Between the motor and the rotor of a 4000 rpm centrifuge sits a coupling that must centre the rotor, drive it and let it be clamped from above. Heights are from the motor's face: a 20 mm boss stands to 2 mm, and the 6 mm shaft, 5.5 mm over its flat, ends at 17.5 mm with a 0.8 mm chamfer; the rotor's socket narrows from 14 mm at height 13.5 to 10 mm at 20.5, with flats 11.2 mm apart, and above its floor a washer, a spring and an M6 nut, tightened to 2 N m, reach 31 mm. The motor stalls at 0.3 N m, imbalance adds 18 N sideways, and 10,000 are needed a year.

Free-cutting brass is turned from bar, so seat, thread and bore share one axis.

The body is 18 mm wide and 10 mm high. Its bore is reamed to 6 mm and ends in a cone that bears on the rim of the shaft's end, which fixes the height. A cross hole takes an M4 set screw onto the shaft's flat; 0.3 N m is only 100 N at the shaft's surface.

The upper cone is 0.29 mm wider than the socket at the same distance from its foot. It therefore seats with 0.5 mm left above and below, and centres the rotor without play. Two milled flats, 11 mm apart, carry the torque.

The M6 stud is 14 mm long and passes 3 mm through the nut. A relief, 4.6 mm wide and 2 mm long, lets the thread run out. The nut's 2 N m pulls with about 2 / (0.2 × 0.006) = 1700 N, or 100 MPa in that relief, which brass bears.

The part in CadQuery (millimetres):

```python
"""Hub. Its z = 0 is its foot, 3 mm above the motor's face; FLOOR, BASE, HUB_Z, FLANGE_Z and MOTOR_Z count from the bench."""

from math import radians, tan
import cadquery as cq

DRAFT = 1
FLOOR = 132
ROTOR_WALL = 3
HUB_D, HUB_H, HUB_FLATS, HUB_CHAMFER = 18, 10, 11, 0.5
CONE_FOOT, CONE_TIP, CONE_H, CONE_GAP = 14, 10, 7, 0.5
CONE_PROUD = (CONE_FOOT - CONE_TIP) / CONE_H * CONE_GAP  # on the diameter: the rotor seats on the cone
STUD_D = 6
STUD_L = 14
STUD_CHAMFER = 0.7
RELIEF_D = 4.6
RELIEF_L = 2
SHAFT_D = 6
SHAFT_CHAMFER = 0.8
SET_SCREW_D = 4
SET_SCREW_Z = 5
HUB_Z = FLOOR - ROTOR_WALL - CONE_H - CONE_GAP - HUB_H
FOOT_H = 13
SHEET = 1.5
BASE = FOOT_H + SHEET  # upper face of the base plate that carries the motor
MOUNT_H = 15
FLANGE_T = 2
MOTOR_L = 77
SHAFT_L = 17.5
FLANGE_Z = BASE + MOUNT_H
MOTOR_Z = FLANGE_Z + FLANGE_T


def lean(height, angle=DRAFT):
    return height * tan(radians(angle))


HUB_BORE = MOTOR_Z + MOTOR_L + SHAFT_L - HUB_Z - lean(SHAFT_CHAMFER, 20)  # the shaft's end bears on the bore's cone

top = HUB_H + CONE_H  # the cone ends short of its socket's floor
hub = cq.Workplane("XY").circle(HUB_D / 2).extrude(HUB_H).edges("%CIRCLE").chamfer(HUB_CHAMFER)

flats = cq.Workplane("XY", origin=(0, 0, HUB_H)).box(HUB_D, HUB_FLATS, CONE_H, centered=(True, True, False))
cone = (
    cq.Workplane("XZ")
    .polyline([(0, HUB_H), ((CONE_FOOT + CONE_PROUD) / 2, HUB_H), ((CONE_TIP + CONE_PROUD) / 2, top), (0, top)])
    .close()
    .revolve(360, (0, 0), (0, 1))
    .intersect(flats)
)

r, end = STUD_D / 2, top + STUD_L
stud = (
    cq.Workplane("XZ")
    .polyline([
        (0, top),
        (RELIEF_D / 2, top),
        (RELIEF_D / 2, top + RELIEF_L),
        (r, top + RELIEF_L),
        (r, end - STUD_CHAMFER),
        (r - STUD_CHAMFER, end),
        (0, end),
    ])
    .close()
    .revolve(360, (0, 0), (0, 1))
)

bore = (
    cq.Workplane("XZ")
    .polyline([(0, 0), (SHAFT_D / 2, 0), (SHAFT_D / 2, HUB_BORE), (0, HUB_BORE + lean(SHAFT_D / 2, 20))])
    .close()
    .revolve(360, (0, 0), (0, 1))
)

set_screw = cq.Workplane("YZ").center(0, SET_SCREW_Z).circle(SET_SCREW_D / 2).extrude(HUB_D)

result = hub.union(cone).union(stud).cut(bore).cut(set_screw)
```
